Inside a robot's upper arm the cable harness has to be held still before it enters the elbow, above a tray with a circuit board and a battery.

- Tray: flat, with two M4 threads 33 mm apart.
- Harness: a flat bundle, 23.6 mm wide and 13.8 high. It crosses midway between the threads, at right angles to the line that joins them. Its underside must lie 25.5 mm above the tray.
- It is held by a common cable tie, 4.8 mm wide, which a fitter must be able to cut and replace with the holder in place.
- The cables pull along their length with up to 50 N, back and forth, for the life of the arm.
- No edge may chafe them.
- 3,000 a year.

I need a small bridge that a tie can pass under, and at this volume a PA6 moulding is the cheapest way to one. It is tough, it insulates, and it is kind to cable jackets.

The post is a saddle 23 mm wide and 25.5 high on a 3 mm foot with two 4.5 mm holes. A channel, 5.7 mm wide at the top, runs through it under a 3 mm roof and is open at both ends, so a new tie threads through from the side. The channel is also open below: one core forms it straight from the foot's side, without a slide, and it leaves even walls of 3 mm.

Each wall takes 25 N. Even as a free strip 22.5 mm tall it would bend at only 25 × 22.5 / 39 = 14 MPa, well within what PA6 bears for years. Its root needs more than the foot, though: the channel also cuts that, and would leave each wall only a neck of 3.3 × 3 mm at either end. The free strip's 25 × 22.5 = 562 N mm would twist each neck at 281 / 6.3 = 45 MPa, where moist PA6 yields at about 25 in shear. The roof takes a part of that, but the pull also tips the post and lifts one wall, so such necks might crack in time. Both walls therefore run on round each screw's head as a rim 8 mm high on the foot and 8 mm wide inside, which draft thins from 2.5 mm at the foot to 2.3 at the top. That makes the necks 11 mm tall and brings the twist down to 281 / 18.3 = 15 MPa, even without the roof's help; the tie still passes above the rim, and the mould still needs no slide. The saddle's top edges are rounded by 1 mm, since the cables lie on them.

The model, in CadQuery:

```python
"""Arm harness post."""

import math
import cadquery as cq

DRAFT, PIN_DRAFT, SHUT_DRAFT = 1.2, 0.6, 3.2  # degrees: walls; core pins and ribs; where steel shuts on steel
CLEARANCE = {3: 3.4, 4: 4.5, 5: 5.5, 6: 6.6, 8: 9, 10: 11, 16: 18}

HARNESS_HALF = (11.8, 5.5)
POST_HALF = 6
POST_FOOT = 3
POST_SPAN = 16.5
ARM_POST_HIGH = 25.5
RIM_INSIDE, RIM_HIGH = 8, 8  # round each screw's head: width inside, and height on the foot


def post_channel(high, wall=0):
    """The room under a post's saddle, open below and at both ends."""
    half = HARNESS_HALF[0] - 0.2

    def size(z):
        return (2 * (half + (high - z) * math.tan(math.radians(SHUT_DRAFT))),
                2 * (2.8 + wall + (high - z) * math.tan(math.radians(DRAFT))))

    top = high - POST_FOOT + wall
    return cq.Workplane("XY").rect(*size(0)).workplane(offset=top).rect(*size(top)).loft()


high = ARM_POST_HIGH
wide = 2 * (POST_HALF + 0.6)

post = cq.Workplane("XY").slot2D(2 * POST_SPAN + wide, wide).extrude(POST_FOOT + RIM_HIGH, taper=DRAFT)

# A recess for the screws' heads leaves the rim, which ties the walls to the foot. The saddle then fills the recess's middle
recess = (
    cq.Workplane("XY", origin=(0, 0, POST_FOOT))
    .slot2D(2 * POST_SPAN + RIM_INSIDE, RIM_INSIDE)
    .extrude(RIM_HIGH + 1, taper=-PIN_DRAFT)
)
post = post.cut(recess).union(post_channel(high, POST_FOOT))
post = post.faces(">Z").edges().fillet(1)
post = post.cut(post_channel(high))

screws = (
    cq.Workplane("XY")
    .pushPoints([(-POST_SPAN, 0), (POST_SPAN, 0)])
    .circle(CLEARANCE[4] / 2)
    .extrude(POST_FOOT)
)
result = post.cut(screws)
```
